Tap water at 1 bar must pass through an aluminium heating block and take heat from it, without a drop reaching the electrics below; 600 of these water paths are needed a year. The block stands on a 2 mm deck and is 161 mm high from the deck's top, with two upright channels of 6.2 mm, 24 mm apart, joined at the block's top by a slot 8 mm wide and 17 mm deep that nothing may stand out of. The water path is put in from above, through 7 mm holes in the deck, and under the deck each end enters a compression union for 6 mm tube, which takes in 10 mm and is tightened by spanner; the block reaches 70 °C.

A joint inside the block could leak unseen, so one tube runs up, round and down again, and the only joints are the two unions under the deck. It is 304 stainless steel, which withstands tap water and the bite of a union's cutting ring.

The tube is 6 mm with a 1 mm wall. Water at 1 bar stresses it by only 0.1 x 2 / 1 = 0.2 MPa; the wall is there for the bend and the union. The bend's radius of 12 mm joins the channels directly and is twice the tube's diameter, which bends without a kink. Its top lies 159 mm above the deck, 2 mm below the block's top.

Both legs are straight and bare, so they pass the 7 mm holes, and the unions follow from below. They end 25 mm below the deck's top. Less 2 mm of deck and 10 mm in the union, 13 mm stays free for the spanner.

The 0.1 mm round the tube is filled with heat-conducting epoxy, as air there would hold back the heat.

CAD program (CadQuery, mm):

```python
"""Cooling coil."""

import cadquery as cq

BLOCK_H = 161
COIL_R = 12
COIL_D = 6
COIL_WALL = 1
COIL_TAIL = 25
COIL_SLOT = (8, 17)
COIL_Z = BLOCK_H - COIL_SLOT[1]


path = (
    cq.Workplane("YZ")
    .moveTo(-COIL_R, -COIL_TAIL)
    .lineTo(-COIL_R, COIL_Z)
    .threePointArc((0, COIL_Z + COIL_R), (COIL_R, COIL_Z))
    .lineTo(COIL_R, -COIL_TAIL)
)

result = (
    cq.Workplane("XY", origin=(0, -COIL_R, -COIL_TAIL))
    .circle(COIL_D / 2)
    .circle(COIL_D / 2 - COIL_WALL)
    .sweep(path)
)
```
